A rotary table's worm shaft runs in this part. Turning the part 45° must free the worm from its wheel, where the teeth overlap by 2 mm. The shaft must not drop: its handwheel is 1 mm above the machine table.

Stations, in mm, run outward from the table's axis.
- Body: 28 H7 bore, 17 to 75, its axis 3.23 mm below and 1.34 mm outside the meshed worm's.
- Shaft: 11.97 mm, necked to 11 from 44 to 81. Thrust faces at 24 and 97 take 694 N, from 25 N·m at the table on the wheel's 36 mm pitch radius.
- Body screws: 4 mm dog at 48, from below, for retaining; 60° cone at 60, from above, for locking; 4 mm dog at 68.5, from the front, for setting mesh.
- Vernier collar: 22 mm bore, 82.5 to 96, centred on the shaft; its lever has a 3 mm dog at 86.25.

Daily oiling, coolant outside; 1,500 a year.

The two axes put the bore 3.5 mm off centre. A 45° swing, even about top centre, moves the worm 2 x 3.5 x sin 22.5° = 2.7 mm. The teeth clear by 0.7 mm and the shaft ends level.

Ductile iron lets the sleeve serve as the shaft's bearing. It is turned, then bored in offset jaws. The nose shares the bore's axis, which keeps the vernier centred on the shaft.

A 38 mm flange stops against the body. The locking groove is a vee set 0.3 mm outward of the screw, so the cone bears on one flank and draws the flange home. A straight-sided groove takes the retaining dog. Under both, the wall is only 11 − 3.5 − 6 = 1.5 mm. The shaft is necked there, so a small dent will not bind it.

Two holes take pressed studs, which stop the swing at each end. An oiler hole in the flange feeds the neck.

The model, in OpenSCAD:

```openscad
// Eccentric sleeve, about the axis of the body's bore: z is the station from the table's axis,
// x points up and y in toward the table.

$fn = 96;
eps = 0.01;

EDGE = 0.5;
THROW = 3.5;
SWING = 45;  // half of the swing lies each side of top centre, so the worm backs out level
THROW_UP = THROW * cos(SWING / 2);
THROW_IN = THROW * sin(SWING / 2);
BOSS_FACE = 75;
PLAY = 0.03;
JOURNAL_D = 12;
SLEEVE_D = 28;
SLEEVE_AT = 24;
SLEEVE_END = 97;
NOSE_D = 22;
SLEEVE_OILER_D = 4;
SLEEVE_OILER_ANGLE = 70;
SLEEVE_OILWAY = [2, 13];
FLANGE_D = 38;
COLLAR_AT = 82.5;
VERNIER_AT = 90;
LEVER_AT = (COLLAR_AT + VERNIER_AT) / 2;
LEVER_SOCKET = [3.1, 2.5];
LOCK_AT = 60;
LOCK_TIP_D = 2;
LOCK_FLANK = tan(30);  // 60 degree cone in a vee groove
LOCK_ROOT_GAP = 0.5;
ROOT_D = 22;
RETAINER_AT = 48;
RETAINER_GROOVE_W = 4.6;
VEE_AT = LOCK_AT + LOCK_ROOT_GAP * LOCK_FLANK;  // the cone bears on one flank, and draws the flange against the housing
STOP_AT = 68.5;
STOP_GROOVE_D = 22;
STOP_GROOVE_W = 7;
DOG_D = 4;
TIP_GAP = 0.2;
PIN_D = 4;
PIN_FIT = 0.02;
MESH_STUD_D = 5;
MESH_STUD_L = 10;
MESH_STUD_PILOT = 3.5;
OFF_STUD_L = 8;
OFF_STUD_ANGLE = 180 + SWING + 2 * atan(DOG_D / (ROOT_D + 2 * TIP_GAP));
STUDS = [
    [MESH_STUD_D, MESH_STUD_L, 180, STOP_AT],
    [PIN_D, OFF_STUD_L, OFF_STUD_ANGLE, RETAINER_AT]
];

// Places its children on a round face, looking outward.
module radial(r, angle, z) {
    rotate([0, 0, angle]) translate([r, 0, z]) rotate([0, 90, 0]) children();
}

module worm_axis() {
    translate([THROW_UP, THROW_IN, 0]) children();
}

// A round step, with chamfers of the given sizes at its low and high rims.
module barrel(d, z0, z1, low = 0, high = 0) {
    rotate_extrude()
        polygon(concat(
            [[0, z0], [d / 2 - low, z0]],
            low > 0 ? [[d / 2, z0 + low]] : [],
            high > 0 ? [[d / 2, z1 - high]] : [],
            [[d / 2 - high, z1], [0, z1]]
        ));
}

// A through bore with chamfered mouths.
module bore(d, z0, z1) {
    translate([0, 0, z0 - eps]) {
        cylinder(d = d, h = z1 - z0 + 2 * eps);
        cylinder(r1 = d / 2 + EDGE + eps, r2 = d / 2, h = EDGE + eps);
    }
    translate([0, 0, z1 - EDGE])
        cylinder(r1 = d / 2, r2 = d / 2 + EDGE + eps, h = EDGE + eps);
}

// Necks the piece down to d.
module groove(d, z0, z1) {
    translate([0, 0, z0])
        linear_extrude(z1 - z0)
            difference() {
                circle(FLANGE_D);
                circle(d = d);
            }
}

// A blind hole that ends in the drill's point.
module drilled(d, depth) {
    rotate_extrude()
        polygon([[0, -depth - 0.3 * d], [d / 2, -depth], [d / 2, eps], [0, eps]]);
}

module vee_groove() {
    depth = (SLEEVE_D - ROOT_D) / 2;
    root = LOCK_TIP_D / 2;
    mouth = LOCK_TIP_D / 2 + depth * LOCK_FLANK;
    rotate_extrude()
        translate([ROOT_D / 2, VEE_AT])
            polygon([[0, -root], [depth, -mouth], [depth, mouth], [0, root]]);
}

module sleeve() {
    difference() {
        union() {
            barrel(SLEEVE_D - PLAY, SLEEVE_AT, BOSS_FACE + eps, low = EDGE);
            barrel(FLANGE_D, BOSS_FACE, COLLAR_AT, low = EDGE);
            worm_axis() barrel(NOSE_D - PLAY, COLLAR_AT - eps, SLEEVE_END, high = EDGE);
        }
        vee_groove();
        groove(ROOT_D, RETAINER_AT - RETAINER_GROOVE_W / 2, RETAINER_AT + RETAINER_GROOVE_W / 2);
        worm_axis() {
            groove(STOP_GROOVE_D, STOP_AT - STOP_GROOVE_W / 2, STOP_AT + STOP_GROOVE_W / 2);
            bore(JOURNAL_D, SLEEVE_AT, SLEEVE_END);
            radial(NOSE_D / 2, 0, LEVER_AT) drilled(LEVER_SOCKET[0], LEVER_SOCKET[1]);
        }
        radial(FLANGE_D / 2, SLEEVE_OILER_ANGLE, (BOSS_FACE + COLLAR_AT) / 2) {
            drilled(SLEEVE_OILER_D - PIN_FIT, SLEEVE_OILER_D + 1);
            drilled(SLEEVE_OILWAY[0], SLEEVE_OILWAY[1]);
        }
        for (stud = STUDS)  // the studs are pressed down to the ends of their holes
            radial(SLEEVE_D / 2, stud[2], stud[3])
                drilled(stud[0] - PIN_FIT, stud[1] + TIP_GAP);
        radial(SLEEVE_D / 2, 180, STOP_AT) drilled(MESH_STUD_PILOT, SLEEVE_D / 2);
    }
}

sleeve();
```
